This control surface steers a drone from the left wing's trailing edge. With the hinge line as datum, it must continue the wing's section from about 14 mm thick at the hinge to 1.7 mm at the edge, 54 mm behind. It sits between two cheeks 197 mm apart, each with a 3 mm steel pin that stands out 9 mm. The wing's closing face is 7.2 mm ahead of the hinge; the skins reach past it and end 2.8 mm ahead of the hinge. A pushrod below works at 16.5 mm radius, beside a plane about 39 mm from the inboard end, its own line 3 mm outboard of that, and pulls with up to 58 N when the servo stalls at full travel. Travel is ±20°. It stands in full sun. The yearly need is 40.

Growth in the sun sets the length. PA12 gains about 0.8 mm on 195 mm over 40 K, so the elevon is 195 mm long with 1 mm free at each end.

Powder printing makes it hollow, with 0.9 mm walls and the horn in one piece. The hollow stops 30 mm before the trailing edge inboard and 23 mm outboard, where the section is still 7 to 8 mm thick; the rest is solid, which adds about 15 g. Its nose is a 6.3 mm radius round the hinge line, so the 0.9 mm gap to the wing's closing face stays constant as it turns. Behind the nose the section's edge stands about 7 mm from the hinge line; at 20° it comes 2.4 mm forward and clears the skins by 0.4 mm.

Steel pins would wear nylon, so each end has a seat for a bronze bush, 5 mm outside and 6 mm long. The nose stays solid for 10.5 mm there.

The horn is 2.5 mm thick. Beside its 2.2 mm hole about 8 mm² is left, so 58 N makes 7 MPa, which PA12 bears easily. The twist is harder on it: the rod pulls 4.25 mm from the horn's middle, and 58 N x 4.25 mm = 247 Nmm makes about 19 MPa of shear just above the hole. Cool PA12 yields in shear at about 27 MPa. In hot sun, at some 17 MPa, a stall can make the horn's surface yield, but the section as a whole needs only 12 MPa and holds. It widens toward the surface to take the bending. A 4.5 mm hole in each end lets the powder out.

The part in CadQuery (millimetres):

```python
"""Left elevon."""

import math
import cadquery as cq

SIDES = (1, -1)  # left, right; or upper, lower
BOND = 0.1  # glue line
ROOT_Y, ROOT_LE, ROOT_TE = 180, 364, -84  # y, and x of the leading and trailing edge
TIP_Y, TIP_LE, TIP_TE = 940, -188, -380
EDGE = 0.85
FOIL = {1: (2.3, 4.4, 6.0, 6.8, 6.6, 5.2, 2.7), -1: (1.9, 3.2, 3.9, 4.3, 4.3, 3.7, 2.3)}
HINGE_Y = 735
HINGE_Z = 0.5
ELEVON_CHORD = 54
ELEVON_SPAN = 195
ELEVON_NOSE = 6.3
CHEEK = 5
PIVOT_D, PIVOT_LENGTH, BUSH = 3, 14, (5, 3.02, 6)  # the pivots run in bronze bushes: outside, bore, length
ARM, ARM_Y, ARM_THICK = 16.5, 36.5, 2.5  # servo arm and horn are equally long
ROD_D = 2
BOOM_Y = 520


def cos(degrees):
    return math.cos(math.radians(degrees))


def room(x0, x1, y0, y1, z0, z1):
    return cq.Workplane().box(x1 - x0, y1 - y0, z1 - z0, centered=False).translate((x0, y0, z0))


def rod(d, x, y0, y1):
    return cq.Solid.makeCylinder(d / 2, y1 - y0, cq.Vector(x, y0, 0), cq.Vector(0, 1, 0))


def curve(values):
    """The natural cubic spline through evenly spaced values, as a function of their index."""
    n = len(values) - 1
    bend = [0.0] * (n + 1)
    for _ in range(20):
        for i in range(1, n):
            bend[i] = (6 * (values[i - 1] - 2 * values[i] + values[i + 1]) - bend[i - 1] - bend[i + 1]) / 4

    def at(s):
        i = min(max(math.floor(s), 0), n - 1)
        b, a = s - i, i + 1 - s
        return a * values[i] + b * values[i + 1] + ((a ** 3 - a) * bend[i] + (b ** 3 - b) * bend[i + 1]) / 6
    return at


def wing_row(y, side):
    out = (y - ROOT_Y) / (TIP_Y - ROOT_Y)
    le, te = ROOT_LE + out * (TIP_LE - ROOT_LE), ROOT_TE + out * (TIP_TE - ROOT_TE)
    return le, te, *(EDGE + h * (le - te) / 100 for h in FOIL[side]), EDGE


def profile(y, side):
    le, te, *heights = wing_row(y, side)
    height = curve([0, *heights])
    return lambda t: cq.Vector(le - (le - te) * t * t, y, height(8 * t))


def normal(y, side, t):
    across = profile(y + 0.1, side)(t) - profile(y - 0.1, side)(t)
    return across.cross(profile(y, side)(t + 1e-4) - profile(y, side)(t - 1e-4)).normalized()


def spot(y, side, t, wall):
    """The point at t * t of the chord, on the surface or that far inside it."""
    n = normal(y, side, t)
    p = profile(y, side)(t) - cq.Vector(n.x, 0, n.z) * (wall / (n.x ** 2 + n.z ** 2))
    return cq.Vector(p.x, y, side * p.z if t else 0)


def spline(points):
    return cq.Edge.makeSpline(points, parameters=list(range(len(points))))


def foil(point, last=16):
    """A whole section through point(side, t); a hollow ends at t = last / 16, well before its walls would meet."""
    upper, lower = ([point(side, k / 16) for k in range(last + 1)] for side in SIDES)
    return cq.Wire.assembleEdges([spline(upper), cq.Edge.makeLine(upper[-1], lower[-1]), spline(lower[::-1])])


WING_STATIONS = (ROOT_Y - 20, BOOM_Y, TIP_Y + 10)


def wing_core(wall):
    return cq.Solid.makeLoft([foil(lambda side, t: spot(y, side, t, wall), 15 if wall else 16) for y in WING_STATIONS])


TE_SWEEP = math.degrees(math.atan2(ROOT_TE - TIP_TE, TIP_Y - ROOT_Y))


def hinge_x(y):
    return wing_row(y, 1)[1] + ELEVON_CHORD / cos(TE_SWEEP)


def at_hinge(solid):
    frame = cq.Location(cq.Vector(hinge_x(HINGE_Y), HINGE_Y, HINGE_Z), cq.Vector(0, 0, 1), TE_SWEEP)
    return cq.Workplane(obj=solid.moved(frame.inverse))


BUSH_Y = (0, ELEVON_SPAN - BUSH[2])

wall, end = 0.9, PIVOT_LENGTH - CHEEK + 1.5

hollow = at_hinge(wing_core(wall)).intersect(
    room(-ELEVON_CHORD, -3.5, wall, ELEVON_SPAN - wall, -20, 20)
)

horn_plane = cq.Workplane("XZ", origin=(0, ARM_Y, 0))
horn = (
    horn_plane
    .polyline([(-1, -5.7), (-20, -3.9), (-2, -ARM - 1.6), (2.5, -ARM + 0.5)]).close()
    .extrude(-ARM_THICK)
    .union(horn_plane.moveTo(0, -ARM).circle(2.7).extrude(-ARM_THICK))
    .cut(horn_plane.moveTo(0, -ARM).circle(ROD_D / 2 + 0.1).extrude(-ARM_THICK))
)

elevon = (
    at_hinge(wing_core(0))
    .intersect(room(-ELEVON_CHORD - 5, 0, 0, ELEVON_SPAN, -20, 20))
    .union(cq.Workplane(obj=rod(2 * ELEVON_NOSE, 0, 0, ELEVON_SPAN)))
    .cut(hollow)
    .cut(rod(2 * (ELEVON_NOSE - wall - 0.1), 0, end, ELEVON_SPAN - end))
    .union(horn)
    .cut(rod(PIVOT_D + 0.3, 0, -1, ELEVON_SPAN + 1))
)
for y in BUSH_Y:
    elevon = elevon.cut(rod(BUSH[0] + BOND, 0, y, y + BUSH[2]))
elevon = elevon.cut(rod(4.5, -11, -1, ELEVON_SPAN + 1))  # powder escapes

result = elevon
```
